At each end of a 60 mm boom sit two motors, one above and one below, back to back. Design what joins a motor to the two split clamps there. Use the motor's axis as datum, with x along the boom. The clamps are centred at x = ±42 mm, each 14 mm thick and 94 mm across the boom; their M8 through bolts are at y = ±39 mm and hold your part too.

The motor base is 98 mm across. It has a centring spigot of 44 mm, 3 mm long, and four M6 threads on an 86 mm circle at 60°, 100°, 240° and 280°. The opposite motor's screws lie at the mirrored angles, and a 5 mm hex key must reach them straight through. The upper motor's thrust is 690 N away from the boom, the lower one's 540 N toward it. Weight counts; 320 a year.

Everything here lies in one plane, so a flat plate will do: 6061-T6, laser-cut, tumbled and anodised. It is bolted, not welded, and keeps its full strength.

It measures 102 × 98 mm, which covers both clamps with 2 mm to spare. A 44.2 mm bore centres the spigot, and at 4 mm the plate is thicker than the spigot is long. Four 9 mm holes take the clamp bolts.

There are eight 6.6 mm holes on the motor's circle: four for its own screws and four at the mirrored angles. A 5 mm hex key is 5.8 mm over its corners and passes through. The same plate therefore serves above and below.

Between the bolt rows, 690 N bends the plate to about 82 MPa at the weakest line, through bore and holes, even without help from the motor's base. The lower motor's 540 N presses its plate onto the clamps and bends it less. A 2.5 mm plate would reach 211 MPa, too near the alloy's yield at 240 MPa, and the spigot would stick out through it.

The model, in FreeCAD:

```python
"""Motor plate."""

import math
import FreeCAD as App
import Part
from FreeCAD import Vector

CLEARANCE = {3: 3.4, 4: 4.5, 5: 5.5, 6: 6.6, 8: 9, 10: 11}
CLAMP_BOLT = 39
MOTOR_CLAMP_X = 42
MOTOR_PLATE_WIDTH, MOTOR_PLATE_LENGTH, MOTOR_PLATE_THICK, MOTOR_PLATE_CORNER = 102, 98, 4, 8
MOTOR_PLATE_BORE = 44.2
MOTOR_SCREW_R, MOTOR_SCREW_ANGLES = 43, (60, 100, 240, 280)  # beside the boom


def sin(degrees):
    return math.sin(math.radians(degrees))


def cos(degrees):
    return math.cos(math.radians(degrees))


def polar(r, degrees):
    return r * cos(degrees), r * sin(degrees)


def pair(x, y=0):
    return [(-x, y), (x, y)]


def clamp_holes(*xs):
    return [point for x in xs for y in (-CLAMP_BOLT, CLAMP_BOLT) for point in pair(x, y)]


def hole(diameter, x=0, y=0):
    return Part.makeCylinder(diameter / 2, MOTOR_PLATE_THICK + 2, Vector(x, y, -1))


MOTOR_SCREWS = [polar(MOTOR_SCREW_R, angle) for angle in MOTOR_SCREW_ANGLES]
DRIVER_HOLES = [(x, -y) for x, y in MOTOR_SCREWS]

plate = Part.makeBox(
    MOTOR_PLATE_WIDTH,
    MOTOR_PLATE_LENGTH,
    MOTOR_PLATE_THICK,
    Vector(-MOTOR_PLATE_WIDTH / 2, -MOTOR_PLATE_LENGTH / 2, 0),
)
corners = [e for e in plate.Edges if e.BoundBox.ZLength > MOTOR_PLATE_THICK / 2]
plate = plate.makeFillet(MOTOR_PLATE_CORNER, corners)

holes = [hole(MOTOR_PLATE_BORE)]
holes += [hole(CLEARANCE[8], x, y) for x, y in clamp_holes(MOTOR_CLAMP_X)]
holes += [hole(CLEARANCE[6], x, y) for x, y in MOTOR_SCREWS + DRIVER_HOLES]
plate = plate.cut(holes)

result = plate
Part.show(result)
```
